A lidar scanner has to stand in front of the deck of an indoor robot and look out through a slot. Design what holds it.

Take the scanner's axis as datum, y rearward, and z = 0 at the deck's underside. The deck is 5 mm thick and its front edge is at y = 40. It has two M4 threads at x = ±24, y = 64.

The scanner weighs 115 g, is 38 mm high and has a 56 mm square foot with four holes for M3 screws from above, on a 46 mm square. The slot it looks through lies between z = 18 and 39, and the scanner may not stand above z = 39. Keep 10 mm below the deck as your limit; cables run beneath.

The scan plane should tilt by less than 0.2° under a 10 N knock. We build 2,000 robots a year.

If the scanner stood at the level of the deck's top, it would reach 5 + 38 = 43 mm, above the slot. So the bracket is a flat plate screwed under the deck. Its top is level with the deck's underside, and the scanner ends at 38 mm.

A flat part needs only laser cutting and tapping. I choose 3 mm mild steel, zinc plated: it takes the four M3 threads directly, and it is stiff. From the deck screws to the scanner's axis is 64 mm. A 10 N knock tilts the end by 10 × 64² / (2 × 210,000 × 149) = 0.0007 rad, or 0.04°.

The plate is 66 by 104 mm, which leaves 5 mm round the scanner's foot at the sides and laps 34 mm under the deck. The two deck screws pass through 4.5 mm holes from below, so there is a little play to square the scanner before they are tightened.

The model, in OpenSCAD:

```openscad
// Lidar bracket.

$fn = 96;

eps = 0.01;
clear_4 = 4.5;
lidar_screws = 46;
lidar_bracket_t = 3;
lidar_bracket_screws = [for (s = [1, -1]) [s * 24, 64]];

module rounded_rectangle(size, r) {
    offset(r) square([size[0] - 2 * r, size[1] - 2 * r], center = true);
}

module bracket() {
    translate([0, 0, -lidar_bracket_t])
        linear_extrude(lidar_bracket_t)
            difference() {
                translate([0, 22]) rounded_rectangle([66, 104], 5);
                for (x = [-1, 1], y = [-1, 1])
                    translate([x, y] * lidar_screws / 2) circle(1.5);
                for (p = lidar_bracket_screws)
                    translate(p) circle(clear_4 / 2);
            }
}

bracket();
```
